- Takes the swing motor's drive to the hollow input shaft of a robot's base reducer.
- Datum: the shaft's end face. The shaft is 76 across there, with a 56 bore and six M5 threads, 12 deep, on a 66 circle.
- Mating pinion: 24 teeth, module 2, pressure angle 20 degrees, 112 from the shaft's axis. Its teeth reach from 2 below the datum to 18 above.
- The pair must reduce by 3.67 to 1.
- A fixed tube of 50 passes through the middle.
- Peak torque 33 N m, both ways; up to 1,210 rpm, in grease.
- Room: 193 across at 2 below the datum, 208 from the datum up, and 24 above it, screw heads included. The reducer's case lies 6 below the datum.
- One a robot, 400 a year.

The ratio and the centre distance fix 88 teeth of module 2: a pitch circle of 176 and 180 over the tips, with 6 or more to spare all round. The teeth are 18 wide and lie within the pinion's 20. The peak force is 33 / 0.088 = 375 N, about 24 MPa at the tooth root. Wear matters more than strength, so it is 42CrMo4 with induction-hardened teeth.

The blank is turned, drilled and hobbed. A recess of 76, 2 deep, centres it on the shaft's end; it is ground, because any runout there shows up as uneven tooth play. The 56 bore continues the shaft's own and clears the tube by 3.

Six M5 screws go straight through. Each carries 33 / (6 x 0.033) = 167 N, so friction is enough and no key is needed. Their heads end 3 below the ceiling.

CAD program (CadQuery, mm):

```python
"""Centre gear. z = 0 is its end toward the reducer, 2 below the datum: the shaft's end face lies at z = 2."""

import math
import cadquery as cq

LEAD = 0.5  # lead-in chamfer of seats and spigots
CLEARANCE = {5: 5.5}  # ISO 273
SHAFT = 76  # the reducer's input: diameter
BORE = 56  # of the input: diameter
SWING_MODULE = 2
SWING_GEAR = 88
BACKLASH = 0.06  # modules, off each tooth


def involute(module, teeth):
    """Half a tooth from root to tip as (radius, angle from its middle); pressure angle 20."""
    pitch, pressure = module * teeth / 2, math.radians(20)
    base, root, tip = pitch * math.cos(pressure), pitch - 1.25 * module, pitch + module

    def roll(r):
        a = math.acos(min(base / r, 1))
        return math.tan(a) - a

    radii = [root + (tip - root) * k / 4 for k in range(5)]
    return [(r, (math.pi / 2 - BACKLASH) / teeth + roll(pitch) - roll(r)) for r in radii]


def cut_teeth(blank, module, teeth, z0, z1):
    """Hobs the blank; one tooth lies on +x."""
    flank, step = involute(module, teeth), 2 * math.pi / teeth

    def spot(r, a):
        return (r * math.cos(a), r * math.sin(a))

    profile = cq.Workplane("XY", origin=(0, 0, z0))
    for k in range(teeth):
        rise = [spot(r, k * step - a) for r, a in flank]
        fall = [spot(r, k * step + a) for r, a in flank]
        profile = profile.lineTo(*rise[0]) if k else profile.moveTo(*rise[0])
        profile = (
            profile.threePointArc(rise[2], rise[4])
            .lineTo(*spot(flank[-1][0] + 0.5, k * step))
            .lineTo(*fall[4])
            .threePointArc(fall[2], fall[0])
        )
    return blank.intersect(profile.close().extrude(z1 - z0))


tip = SWING_MODULE * (SWING_GEAR + 2) / 2

# (radius, z) corners, with a lead-in on each edge that stands out
gear = (
    cq.Workplane("XZ")
    .polyline([
        (tip - LEAD, 0),
        (tip, LEAD),
        (tip, 18 - LEAD),
        (tip - LEAD, 18),
        (BORE / 2 + LEAD, 18),
        (BORE / 2, 18 - LEAD),
        (BORE / 2, 2 + LEAD),
        (BORE / 2 + LEAD, 2),
        (SHAFT / 2, 2),
        (SHAFT / 2, LEAD),
        (SHAFT / 2 + LEAD, 0),
    ])
    .close()
    .revolve(360, (0, 0), (0, 1))
)
gear = cut_teeth(gear, SWING_MODULE, SWING_GEAR, 0, 18)
gear = (
    gear.faces(">Z")
    .workplane(origin=(0, 0, 18))
    .polarArray(66 / 2, 0, 360, 6)
    .hole(CLEARANCE[5])
)

result = gear
```
